This is the base of a driverless stacker's cabinet, on which the chassis is built up; 100 are needed a year. Measured forward from the middle of its rear edge, a steered drive sweeps a 290 mm circle at 520, and two castors sweep 205 mm circles at 520 ahead and 330 to each side. Girders 125 high stand on it at 190 to 200 from the middle. A battery bay fills the rear 325 mm and needs cooling air from below; a web at 325 to 335 on each side spans that bay. A sheet hood, 940 wide and reaching 760 ahead, with front corners of R100, slides on from the front and rests on it. A scanner bracket takes two M6 screws at 695 ahead, 55 to each side. The wheels push up with 6 kN in all, and the underside must stay 30 mm off the floor.

One flat plate can carry everything here, so it is laser-cut from 8 mm S355, which welds well to the girders. Only the two M6 holes need tapping, and 8 mm gives them enough thread.

The outline follows the hood with a 12 mm ledge at the front and sides (772 × 964, front corners R112), so the hood has a track to slide on. The drive well is 330 across and the castor wells 230, which leaves 20 and about 12 mm around the moving parts. The 50 mm strip between the wells carries the girders.

Three windows with R30 corners let air up to the battery. They leave lands of 80 mm under the girders, and lands front and rear for the ends of the webs. If the plate alone balanced the wheels' 6 kN × 0.52 m over the girders' height, it would carry 25 kN. The 274 mm left beside the windows then sees 25,000/(274 × 8) = 11 MPa.

The part in CadQuery (millimetres):

```python
"""Floor plate."""

import cadquery as cq

FRONT, SIDE, CORNER = -760, 470, 100
FLOOR_T = 8
LEDGE = 12
GIRDER_Y = 190
BATTERY_X = -204
TRAY_WIDTH = 214
DRIVE_X = -520
DRIVE_WELL, CASTER_WELL = 330, 230
CASTER_Y = 330
EYE_X = -715
EYE_FEET = [(20, -55), (20, 55)]


def pad(length, width, height, r, at):
    """Rectangular blocks with corners of radius r."""
    return cq.Workplane("XY").pushPoints(at).rect(length, width).extrude(height).edges("|Z").fillet(r)


floor = (
    cq.Workplane("XY", origin=(FRONT - LEDGE, 0, 0))
    .box(LEDGE - FRONT, 2 * (SIDE + LEDGE), FLOOR_T, centered=(False, True, False))
    .edges("|Z and >X")
    .fillet(5)
    .edges("|Z and <X")
    .fillet(CORNER + LEDGE)
)
floor = (
    floor.faces(">Z")
    .workplane(origin=(0, 0, 0))
    .pushPoints([(DRIVE_X, 0)])
    .hole(DRIVE_WELL)
    .pushPoints([(EYE_X + x, y) for x, y in EYE_FEET])
    .hole(6)
    .pushPoints([(DRIVE_X, -CASTER_Y), (DRIVE_X, CASTER_Y)])
    .hole(CASTER_WELL)
)
floor = floor.cut(pad(TRAY_WIDTH, 2 * GIRDER_Y - 70, FLOOR_T, 30, [(BATTERY_X + 30, 0)]))  # air inlets under the battery
floor = floor.cut(pad(TRAY_WIDTH, 190, FLOOR_T, 30, [(BATTERY_X + 30, -CASTER_Y), (BATTERY_X + 30, CASTER_Y)]))

result = floor
```
